We need a roof for the electronics of a small racing quadcopter, 2,000 a year. It sits on three 5 mm posts, fixed by M3 screws with 5.7 mm heads, at (±9, −36) and (0, 25.7); the origin is midway between the motors and the nose points to −y.

Below it is a board stack about 27 mm square, centred at (0, −2), with a warm video transmitter at the top. Three antenna leads, 1 to 1.4 mm thick, rise between x = −3 and 2 and between y = 17 and 19.5. A 19 mm wide camera looks out between the two nose posts and needs open sky above its lens. Propellers of 50.8 mm turn at (±37.5, −28.3) and (±32.5, 28.3), so block as little of their air as you can.

A hand may press 20 N on the middle while strapping in a battery. Keep it light.

A flat sheet does this job, so I laser-cut it from 1.2 mm aluminium 7075-T6. With 20 N midway along the 61.7 mm between nose and tail posts, the bending moment is 20 × 61.7 / 4 = 309 N mm. The weakest section has 12.9 mm of metal left beside its openings, which gives 309 / (12.9 × 1.2² / 6) = 100 MPa, a fifth of yield.

The plate is 31.6 mm wide over the boards and tapers toward the tail, between the rear propellers. At the nose it splits into two ears, 5.8 mm wide to carry the screw heads, and the gap between them leaves the lens open above.

Two rectangular windows and three rounded triangular vents save mass and let warm air out. The rearmost vent, just ahead of the tail screw, passes the antenna leads. Two narrow slots run along the sides.

CAD program (FreeCAD, mm):

```python
"""Top plate."""

import math
import FreeCAD as App
import Part
from FreeCAD import Vector

NOSE_X, NOSE_Y, TAIL_Y = 9, -36, 25.7
POSTS = [(NOSE_X, NOSE_Y), (-NOSE_X, NOSE_Y), (0, TAIL_Y)]
M3_CLEAR = 3.2
TOP_T = 1.2
EAR_R = 2.9
EAR = [(NOSE_X - EAR_R, NOSE_Y - EAR_R, EAR_R - 0.1), (NOSE_X + EAR_R, NOSE_Y - EAR_R, EAR_R - 0.1)]
TOP_OUTLINE = [(NOSE_X - EAR_R, -25.5, 2), *EAR, (NOSE_X + EAR_R, -18, 6), (15.8, -9, 4), (15.8, 6.3, 7), (0, 36.6, 5)]
TOP_WINDOWS = [(-20.8, 12.3, 5.4, 2), (-2.3, 15.5, 9.5, 2.5)]  # y, width, length, radius
TOP_SLOT, TOP_SLOT_AT = (1.6, 13.6), (13.3, -1.6)
VENT = [(-6.4, 0, 2.3), (0, -7.6, 2.3), (6.4, 0, 2.3)]
VENTS_AT = [(-5.8, 11.2), (5.8, 11.2), (0, 20.8)]  # the last one passes the antennas


def corner_arcs(corners):
    """Start, middle and end of the arc at each corner (x, y, radius)."""
    spots = [Vector(x, y, 0) for x, y, _ in corners]
    for before, at, after, (_, _, radius) in zip(spots[-1:] + spots, spots, spots[1:] + spots[:1], corners):
        back, ahead = (before - at).normalize(), (after - at).normalize()
        half = back.getAngle(ahead) / 2
        run = radius / math.tan(half)
        yield at + back * run, at + (back + ahead).normalize() * (radius / math.sin(half) - radius), at + ahead * run


def outline(corners):
    """A face through corners (x, y, radius)."""
    arcs = list(corner_arcs(corners))
    edges = []
    for (start, middle, end), following in zip(arcs, arcs[1:] + arcs[:1]):
        edges.append(Part.Arc(start, middle, end).toShape())
        edges.append(Part.LineSegment(end, following[0]).toShape())
    return Part.Face(Part.Wire(edges))


def both_sides(half):
    return half + [(-x, y, r) for x, y, r in reversed(half) if x]


def window(width, length, radius):
    x, y = width / 2, length / 2
    return outline([(-x, -y, radius), (x, -y, radius), (x, y, radius), (-x, y, radius)])


def slot(width, length):
    """A face with round ends, long along y."""
    r, y = width / 2, (length - width) / 2
    return Part.Face(Part.Wire([
        Part.Arc(Vector(r, y, 0), Vector(0, y + r, 0), Vector(-r, y, 0)).toShape(),
        Part.LineSegment(Vector(-r, y, 0), Vector(-r, -y, 0)).toShape(),
        Part.Arc(Vector(-r, -y, 0), Vector(0, -y - r, 0), Vector(r, -y, 0)).toShape(),
        Part.LineSegment(Vector(r, -y, 0), Vector(r, y, 0)).toShape(),
    ]))


up = Vector(0, 0, TOP_T)
shape, vent = outline(both_sides(TOP_OUTLINE)), outline(VENT)
plate = shape.extrude(up)

openings = [window(width, length, radius).translated(Vector(0, y, 0)) for y, width, length, radius in TOP_WINDOWS]
for x in (TOP_SLOT_AT[0], -TOP_SLOT_AT[0]):
    openings.append(slot(*TOP_SLOT).translated(Vector(x, TOP_SLOT_AT[1], 0)))
openings += [vent.translated(Vector(x, y, 0)) for x, y in VENTS_AT]

cutters = [face.extrude(up) for face in openings]
cutters += [Part.makeCylinder(M3_CLEAR / 2, TOP_T, Vector(x, y, 0)) for x, y in POSTS]

result = plate.cut(cutters)
Part.show(result)
```
